- Holds a cargo hook's jaw shut, and lets it fall when told.
- Datum: the load's ring, x forward, y up. The pawl turns on a 6 mm pin at (-29, 24), between cheeks 10 mm apart that end at x = -90.
- The shut jaw is 8 mm thick. Its tip ends at x = -33.5, and its underside there is rounded to 34 mm about the pawl's pin. It presses down with 165 N.
- The load must not be able to open the pawl, powered or not.
- A jaw pushed up from below must latch itself.
- A release shaft at x = -78 carries a flat at y = 9.7, which rises as it turns. The pawl may swing 10 degrees.
- A 7 mm spring at x = -60 presses down with 9 N, its lower end at y = 18.
- A gloved hand must also be able to release the load.
- Wet, dusty work; 60 a year.

The load must not turn the pawl, so its ledge is an arc about its own pin, 34.05 mm in radius. The jaw's 165 N then points through the pin and leaves only friction to overcome. The ledge reaches 4 mm under the jaw's tip, which comes free after 6.8 degrees (34 x sin 6.8° = 4.0 mm) of the 10 available.

Below the ledge a ramp, 34 degrees off upright, lets a rising jaw push the pawl aside; the spring then snaps it back. The spring sits in an 8.5 mm notch.

The tail lies on the shaft's flat and runs on to x = -118, 28 mm beyond the cheeks. An estimated 25 N there frees the load, even dry.

Ledge and ramp rub, so I use 42CrMo4, 8 mm thick: laser-cut, reamed, hardened to 45 HRC, tumbled and zinc-flake coated. Inside corners are rounded 0.6 mm, since sharp ones invite cracks in hardening.

The part in OpenSCAD (millimetres):

```openscad
// Hook pawl. The ledge is an arc about the pivot, so no load turns the pawl; the jaw lifts it by the ramp under the ledge. 25 N on the tail free 50 kg, even dry.

$fn = 96;

JAW_T = 8;
JAW_DEEP = 10;
JAW_TIP = -33.5;
PAWL_AT = [-29, 24];
PAWL_PIN = 6;
PAWL_HUB = 8;
PAWL_BITE = 4;
PAWL_RAMP = 34;
PAWL_LEG = [-42, -22];  // a third of the load rests on the pawl
PAWL_TAIL = -118;
PAWL_TAIL_H = 8;
PAWL_BLEND = 0.6;
PAWL_ROUND = 3;
RELEASE_AT = [-78, 12];
RELEASE_FLAT = 2.3;
SPRING_X = -60;
SPRING_SPAN = [18, 45];
SPRING_D = 7;

PAWL_R = PAWL_AT[1] + JAW_DEEP;
TAIL_LOW = RELEASE_AT[1] - RELEASE_FLAT;

back = PAWL_LEG[0];
low = PAWL_LEG[1];
inside = JAW_TIP - 1;
nose = JAW_TIP + PAWL_BITE;
land = -JAW_DEEP - 1;
top = TAIL_LOW + PAWL_TAIL_H;
eps = 0.01;

// quarter arc about a centre, from angle a to angle b
function arc(at, r, a, b, n = 24) =
    [for (i = [0 : n]) let (t = a + (b - a) * i / n) at + r * [cos(t), sin(t)]];

// A hole down from its mouth, with a chamfer at the mouth.
module drill(d, depth, lead) {
    translate([0, 0, -depth - eps])
        cylinder(d = d, h = depth + 2 * eps);
    translate([0, 0, -lead])
        cylinder(r1 = d / 2, r2 = d / 2 + lead + eps, h = lead + eps);
}

module ledge() {
    difference() {
        translate([inside, land])
            square([nose - inside, -land]);
        translate(PAWL_AT)
            circle(PAWL_R + 0.05, $fn = 360);  // room for both coats
    }
}

module body() {
    r = PAWL_ROUND;
    polygon(concat(
        arc([back + r, low + r], r, 180, 270),
        [
            [nose - (land - low) * tan(PAWL_RAMP), low],
            [nose, land],
            [inside, land],
            [inside, TAIL_LOW],
            PAWL_AT,
            [SPRING_X - 9, SPRING_SPAN[0] + 3],
            [RELEASE_AT[0], top]
        ],
        arc([PAWL_TAIL + r, top - r], r, 90, 180),
        arc([PAWL_TAIL + r, TAIL_LOW + r], r, 180, 270),
        arc([back - r, TAIL_LOW - r], r, 90, 0)
    ));
}

module outline() {
    // out and in again rounds the inside corners
    offset(r = -PAWL_BLEND)
        offset(delta = PAWL_BLEND)
            difference() {
                union() {
                    ledge();
                    body();
                    translate(PAWL_AT)
                        circle(PAWL_HUB);
                }
                translate([SPRING_X, SPRING_SPAN[0] + 5])  // the spring's seat
                    square([SPRING_D + 1.5, 10], center = true);
            }
}

module pawl() {
    difference() {
        linear_extrude(JAW_T)
            outline();
        translate([PAWL_AT[0], PAWL_AT[1], JAW_T])
            drill(PAWL_PIN + 0.1, JAW_T, 0.5);
    }
}

pawl();
```
